Twelve M8 cap screws clamp a cast aluminium robot arm to its reducer hub. This part lies between the screw heads and the aluminium.

- Screws: evenly spaced on Ø96, heads Ø13. The holes in the arm are Ø9.
- Seat: a machined flat, Ø112, inside the hollow arm. An earth terminal and a grease plug stand within 30 mm of the centre.
- Load: a peak torque of 1,500 N m passes from hub to arm by friction, so the screws must keep their tension for years.
- Surroundings: dry, closed, moving with the arm.
- Access: from above, through a Ø114 opening.
- Need: 300 a year.

Friction sets the clamping force. At a radius of 48 mm and a friction of 0.15, each screw needs 1,500 / 0.048 / 0.15 / 12 = 17.4 kN. A Ø13 head over a Ø9 hole bears on 69 mm². That is 250 MPa, under which cast aluminium would creep and the screw would slacken.

A steel ring 3 mm thick spreads the force to about 190 mm² a screw, or some 90 MPa. One ring for all twelve screws is quicker to place than loose washers and cannot drop into the arm unseen.

It is 111 mm outside and 81 mm inside. That reaches almost to the seat's edge, passes the opening and leaves the middle free. The holes are 8.4 mm, closer than the arm's, to give the heads more steel to bear on.

S355 is laser cut, tumbled to take off the burr and zinc plated. No face needs machining.

CAD program (build123d, mm):

```python
"""Hub ring."""

import math
from collections import namedtuple
from build123d import *

def spaced(count, first=0):
    return [first + 360 * k / count for k in range(count)]


def polar(radius, angle):
    return radius * math.cos(math.radians(angle)), radius * math.sin(math.radians(angle))


def circle_of(diameter, angles):
    return [polar(diameter / 2, a) for a in angles]


Cycloid = namedtuple("Cycloid", "flange pilot pcd screw hub hub_pcd hub_screws ratio")
J2_REDUCER = Cycloid(183, 151, 168, 8, 126, 96, 12, 161)  # size 60N
HUB_RING = 15
HUB_RING_THICK = 3


def pierce(diameter, points):
    """Round holes in the sketch that is being drawn."""
    with Locations(*points):
        Circle(diameter / 2, mode=Mode.SUBTRACT)


unit = J2_REDUCER

with BuildPart() as part:
    with BuildSketch():
        Circle((unit.hub_pcd + HUB_RING) / 2)
        Circle((unit.hub_pcd - HUB_RING) / 2, mode=Mode.SUBTRACT)
        pierce(8.4, circle_of(unit.hub_pcd, spaced(unit.hub_screws)))
    extrude(amount=HUB_RING_THICK)

result = part.part
```
